- Takes torque from a reducer to two wheel couplings across a rail cart.
- Datum: the cart's middle, along the shaft.
- Reducer: hollow output, 75 mm bore, 170 mm long, centred at +219 mm, with a 20 × 12 × 140 key. Its bearings alone carry the shaft.
- Coupling hubs: 70 mm bore, 100 mm long, outer faces at ±444 mm, each with a 20 × 12 × 80 key.
- A loose ring, 70.2 mm bore and 40 mm long, fills the space between the reducer and the hub at the + end.
- Torque: 1,070 N·m rated, 2,140 peak, which may all go to one end. 17 rpm, reversing.
- 20 a year.

Assembly decides the steps. The reducer goes on from the + end, so the shaft grows from 70 to 75 mm there and then to 85. The 85 mm middle is a shoulder for the reducer on one side and for the far hub on the other, so no spacer is needed over that 478 mm.

With the whole peak at one end, 2,140 N·m on 70 mm diameter is 32 MPa before the keyway's effect. The keyway's flank is harder worked: 61 kN on 60 × 7.5 mm is 136 MPa. C45 takes that; at rated torque it is half.

The shaft is 888 mm long, turned with tailstock support and ground between centres, so both ends keep their centre holes. The hub seats are 70.04 mm for a press fit; the reducer seat is 74.96 mm, so it slides.

The part in build123d (millimetres):

```python
"""Cross shaft."""

from build123d import *

WHEEL_Y = 730
JOURNAL = 80
STUB_D = 70
HUB_PRESS = 0.04
HUB_KEY = (20, 12, 80, 7.5)
REDUCER_KEY = (20, 12, 140, 7.5)
AXLE_BEARING = (JOURNAL, 140, 33)  # 22216
BOX_AT = 85
BOX_SHOULDER = 22
BEARING_AT = BOX_AT + BOX_SHOULDER
BEARING_END = BEARING_AT + AXLE_BEARING[2]
END_GAP = 0.5
SLEEVE_L = 40
COUPLING_L = 100
COUPLING_GAP = 6
STUB_END = BEARING_END + SLEEVE_L + COUPLING_L
SHAFT_HALF, SHAFT_D, REDUCER_BORE, REDUCER_L = WHEEL_Y - STUB_END - COUPLING_GAP, 85, 75, 170
REDUCER_Y = SHAFT_HALF - COUPLING_L - SLEEVE_L - REDUCER_L / 2
HUB_KEY_AT = 52  # from the shaft's end


def anticlockwise(points):
    area = sum(a[0] * b[1] - a[1] * b[0] for a, b in zip(points, [*points[1:], points[0]]))
    return points if area > 0 else points[::-1]


def turned(profile):
    """A round piece about z. profile: its corners in turn, as (diameter, z) or (diameter, z, chamfer)."""
    with BuildPart() as part:
        with BuildSketch(Plane.XZ):
            Polygon(*anticlockwise([(d / 2, z) for d, z in chamfered(profile)]), align=None)
        revolve(axis=Axis.Z)
    return part.part


def chamfered(profile):
    points = []
    for before, corner, after in zip([profile[-1], *profile], profile, [*profile[1:], profile[0]]):
        here = Vector(corner[0] / 2, corner[1])
        cut = [here + (Vector(p[0] / 2, p[1]) - here).normalized() * corner[2] for p in (before, after)] if len(corner) > 2 else [here]
        points += [(round(2 * p.X, 4), round(p.Y, 4)) for p in cut]
    return points


def shaft_keyway(key, d, z):
    """The room of a closed keyway on the +x side of a shaft along z."""
    with BuildPart() as room:
        with BuildSketch(Plane.YZ.offset(d / 2 - key[3])):
            with Locations((0, z)):
                SlotOverall(key[2], key[0], rotation=90)
        extrude(amount=key[1])
    return room.part


STUB_FIT = STUB_D + HUB_PRESS
SHAFT_SHOULDERS = (COUPLING_L - SHAFT_HALF, REDUCER_Y - REDUCER_L / 2, REDUCER_Y + REDUCER_L / 2 - END_GAP)
CENTRE_HOLE = (10, 8.66)  # 60 degrees
CROSS_SHAFT = [(0, CENTRE_HOLE[1] - SHAFT_HALF), (CENTRE_HOLE[0], -SHAFT_HALF), (STUB_FIT, -SHAFT_HALF, 1), (STUB_FIT, SHAFT_SHOULDERS[0]), (SHAFT_D, SHAFT_SHOULDERS[0], 1), (SHAFT_D, SHAFT_SHOULDERS[1], 1),
               (REDUCER_BORE - 0.04, SHAFT_SHOULDERS[1]), (REDUCER_BORE - 0.04, SHAFT_SHOULDERS[2], 1), (STUB_FIT, SHAFT_SHOULDERS[2]), (STUB_FIT, SHAFT_HALF, 1), (CENTRE_HOLE[0], SHAFT_HALF), (0, SHAFT_HALF - CENTRE_HOLE[1])]
SHAFT_KEYS = [(HUB_KEY, STUB_D, HUB_KEY_AT - SHAFT_HALF), (HUB_KEY, STUB_D, SHAFT_HALF - HUB_KEY_AT), (REDUCER_KEY, REDUCER_BORE, REDUCER_Y)]

with BuildPart() as shaft:
    add(turned(CROSS_SHAFT))
    for key, d, z in SHAFT_KEYS:
        add(shaft_keyway(key, d, z), mode=Mode.SUBTRACT)

result = shaft.part
```
